Needed: 1,500 a year of the piece that joins a pump's rod to its cross handle. The datum is the rod's axis at the shoulder on which the piece rests.

- Rod: 19 mm shoulder with an M10 stud, 17 mm long; a 5 mm thick nut locks the piece from above.
- Handle: a round wooden bar, 20.2 mm thick and 172 mm long, held near both sides of the hand and kept from turning.
- Hand room: at least 70 mm between the supports and 25 mm under the bar.
- Force: 150 N up or down, at worst all on one side.
- At the bottom of the stroke the piece lands on a flat nut with a 19.5 mm hole.
- It can turn with the rod. A carrying strap then lies 51 mm from the axis, its top 38.5 mm above the datum; the piece must pass it at any angle.
- Handled wet; in view.

The strap shapes this piece. The arms rise at 45.5 mm from the axis and reach out to 49.3 mm, inside the strap's 51 mm. The eyes are wider, but their lowest point is at 41.5 mm, above the strap. That puts the bar's centre at 55.5 mm, with 28 mm free between it and the stud's end and about 79 mm between the eyes.

I cast it in phosphor bronze, flat in the sand. The arms are 10 × 7.5 mm ovals. With all 150 N on one eye, the moment at the boss is 150 × 28.5 = 4.3 Nm, which gives 77 MPa, a modest stress for this alloy.

The boss is 34 mm across, so it lands squarely on the nut below, and 9.5 mm thick for the M10 thread. The eyes are drilled in line at 20.5 mm, 0.3 mm over the bar. A countersunk hole in the back of each takes a small wood screw, which stops the bar from turning. Edges are rounded to 3 mm for the hand.

The part in CadQuery (millimetres):

```python
"""Yoke."""

import cadquery as cq

STUD_D = 10
BOSS_D, BOSS_H, YOKE_EDGE = 34, 9.5, 3
EYE_X, EYE_Z, EYE_D, EYE_W, EYE_BORE = 45.5, 55.5, 28, 12, 20.5
ARM_T, ARM_W, ARM_BEND = 7.5, 10, 31
SCREW_D = 2.5
SCREW_HOLE = 2.7
SCREW_Y = EYE_D / 2 - 0.25
SCREWS = [(0, x) for x in (-EYE_X, EYE_X)]


def yoke_casting():
    path = (
        cq.Workplane("XZ")
        .moveTo(0, BOSS_H / 2)
        .lineTo(EYE_X - ARM_BEND, BOSS_H / 2)
        .tangentArcPoint((EYE_X, BOSS_H / 2 + ARM_BEND), relative=False)
        .lineTo(EYE_X, EYE_Z)
    )
    arm = (
        cq.Workplane("YZ", origin=(0, 0, BOSS_H / 2))
        .ellipse(ARM_W / 2, ARM_T / 2)
        .sweep(path)
    )

    eye_profile = (
        cq.Sketch()
        .push([(0, EYE_D / 4)])
        .trapezoid(EYE_W + 2, EYE_D / 2, 85)
        .reset()
        .vertices(">Y")
        .fillet(YOKE_EDGE)
    )
    eye = (
        cq.Workplane("XZ", origin=(EYE_X, 0, EYE_Z))
        .placeSketch(eye_profile)
        .revolve(360, (0, 0, 0), (1, 0, 0))
    )

    # the seam where the arm runs into the rim of the eye
    eye_bottom = EYE_Z - EYE_D / 2
    eye_seam = cq.selectors.BoxSelector(
        (EYE_X - ARM_T / 2 - 1, -ARM_W / 2 - 1, eye_bottom - 1),
        (EYE_X + ARM_T / 2 + 1, ARM_W / 2 + 1, eye_bottom + 3),
        boundingbox=True,
    )
    arms = arm.union(eye).edges(eye_seam).fillet(YOKE_EDGE).mirror("YZ", union=True)

    boss_profile = (
        cq.Sketch()
        .push([(BOSS_D / 4, BOSS_H / 2)])
        .rect(BOSS_D / 2, BOSS_H)
        .reset()
        .vertices(">X")
        .fillet(YOKE_EDGE)
    )
    boss = (
        cq.Workplane("YZ")
        .placeSketch(boss_profile)
        .revolve(360, (0, 0, 0), (0, 1, 0))
    )

    # the seams where the arms leave the boss
    right_seam = cq.selectors.BoxSelector(
        (BOSS_D / 2 - 2, -ARM_W / 2 - 1, 0.2),
        (BOSS_D / 2 + 1, ARM_W / 2 + 1, BOSS_H - 0.2),
        boundingbox=True,
    )
    left_seam = cq.selectors.BoxSelector(
        (-BOSS_D / 2 - 1, -ARM_W / 2 - 1, 0.2),
        (-BOSS_D / 2 + 2, ARM_W / 2 + 1, BOSS_H - 0.2),
        boundingbox=True,
    )
    return arms.union(boss).edges(right_seam + left_seam).fillet(YOKE_EDGE)


result = (
    yoke_casting()
    .copyWorkplane(cq.Workplane("XY", origin=(0, 0, BOSS_H)))
    .hole(STUD_D)
    .copyWorkplane(cq.Workplane("YZ", origin=(EYE_X + EYE_W, 0, EYE_Z)))
    .hole(EYE_BORE)
    .copyWorkplane(cq.Workplane("ZX", origin=(0, SCREW_Y, EYE_Z)))
    .pushPoints(SCREWS)
    .cskHole(SCREW_HOLE, 2 * SCREW_D, 90, SCREW_Y)
    # clear the rim above the sunk screw heads
    .copyWorkplane(cq.Workplane("ZX", origin=(0, SCREW_Y, EYE_Z)))
    .pushPoints(SCREWS)
    .circle(SCREW_D)
    .cutBlind(SCREW_D)
)
```
